A dancing robot's foot is to look like a sports shoe, and this is its upper shell. The ankle's roll axis is the datum (x forward, z up): the shell stands at z -61 in a rubber sole with a recess from x -88 to 190, 98 mm wide, and covers a foot plate that reaches from x -78 to 177 and 42 mm each side. Above, the shin's cover, 76 mm wide, dips to z -4 and has a slot 54 mm wide in front, and the foot moves under it by 39 degrees in pitch and 15 in roll. The robot's weight goes through the plate, not the shell; 4,000 are needed a year, and left and right may be the same.

As the shell carries no weight, a PC-ABS wall of 1.5 mm is enough and keeps the end of the leg light. It is open underneath and grows narrower all the way up, from 98 mm wide at the sole to about 88 mm where the sides end, so it leaves the mould straight upward without slides. Its lower edge is bonded into the sole's recess.

The opening is shaped by the ankle's movement. The sides are cut down to about z -13, below the shin's cover. The heel rises to about z 13. In front a tongue goes up to z 40 and narrows from 52 to about 37 mm, so it can pass into the cover's 54 mm slot when the toe lifts.

The shape is the same on both sides of the middle, so one mould makes left and right shoes.

The part in CadQuery (millimetres):

```python
"""Shoe."""

import math
import cadquery as cq

SHOE_ROWS = [(-61, -88, 190, 49, 3), (-48, -86, 187, 48.3, 2.9), (-35, -82, 166, 47.5, 2.8), (-22, -77, 118, 45, 2.8), (-5, -73, 82, 43, 2.8), (16, -69, 63, 41.5, 2.8), (42, -64, 55, 40, 2.8)]
FAR = 600
OPEN = -0.2


def smooth(rows, count):
    """Rows at even steps, on curves through the given ones that never overshoot them; one more near each end sets the slope there."""
    steps = [math.hypot(b[0] - a[0], max(abs(v - u) for u, v in zip(a[1:4], b[1:4]))) for a, b in zip(rows, rows[1:])]
    rates = [[(v - u) / h for u, v in zip(a, b)] for a, b, h in zip(rows, rows[1:], steps)]
    slopes = [rates[0], *([2 * p * q / (p + q) if p * q > 0 else 0 for p, q in zip(a, b)] for a, b in zip(rates, rates[1:])), rates[-1]]
    out = []
    for i in sorted([*range(count), 0.15, count - 1.15]):
        s, k = i * sum(steps) / (count - 1), 0
        while k < len(steps) - 1 and s > steps[k]:
            s, k = s - steps[k], k + 1
        t, h = s / steps[k], steps[k]
        out.append([(1 + 2 * t) * (1 - t) ** 2 * a + t * (1 - t) ** 2 * h * p + t * t * (3 - 2 * t) * b + t * t * (t - 1) * h * q
                    for a, b, p, q in zip(rows[k], rows[k + 1], slopes[k], slopes[k + 1])])
    return out


def section(z, back, front, half, n):
    """A rounded section."""
    middle, points = (back + front) / 2, []
    for i in range(20):
        angle = math.radians(180 + 18 * i)
        c, s = math.cos(angle), math.sin(angle)
        r = (abs(c) ** n + abs(s) ** n) ** (-1 / n)
        points.append(cq.Vector(middle + r * c * (front - back) / 2, r * s * half, z))
    return cq.Wire.assembleEdges([cq.Edge.makeSpline(points, periodic=True, parameters=list(range(21)))])


def flowing(rows, inset=0, ends=(OPEN, OPEN), count=14):
    """A smooth body through the rows. With an inset it is the room inside, which is open or shut at each end."""
    rows = [(rows[0][0] + ends[0] * inset, *rows[0][1:]), *rows[1:-1], (rows[-1][0] - ends[1] * inset, *rows[-1][1:])]
    rows, wires = smooth(rows, count), []
    for k, (z, back, front, half, n) in enumerate(rows):
        a, b = rows[max(k - 1, 0)], rows[min(k + 1, len(rows) - 1)]
        slopes = [way * (b[i] - a[i]) / (b[0] - a[0]) for i, way in ((1, -1), (2, 1), (3, 1))]
        lift = 1 / max(-max(slopes), 1) - 1 / max(min(slopes), 1)  # toward a round end the wall's thickness lies more and more along z
        less = [inset * (math.hypot(1, slope) - lift * slope) for slope in slopes]
        wires.append(section(z + inset * lift, back + less[0], front - less[1], half - less[2], n))
    return cq.Workplane(obj=cq.Solid.makeLoft(wires))


def shoe_form(inset):
    return flowing(SHOE_ROWS, inset, count=16)


opening = (
    cq.Workplane("XZ", origin=(0, FAR, 0))
    .polyline([(70, 40), (46, 40), (20, -12), (-48, -14), (-60, 12), (-90, 14), (-90, 60), (70, 60)])
    .close()
    .extrude(2 * FAR)
)
for x, z, radius in [(46, 40, 6), (20, -12, 22), (-48, -14, 16), (-60, 12, 5)]:
    opening = opening.edges(cq.selectors.NearestToPointSelector((x, 0, z))).fillet(radius)

side = (
    cq.Workplane("YZ")
    .polyline([(17, 45), (26, 15), (60, 4), (60, 45)])
    .close()
    .extrude(FAR)
    .edges(cq.selectors.NearestToPointSelector((FAR / 2, 26, 15)))
    .fillet(10)
)

result = (
    shoe_form(0)
    .cut(shoe_form(1.5))
    .cut(opening)
    .cut(side)
    .cut(side.mirror("XZ"))
)
```
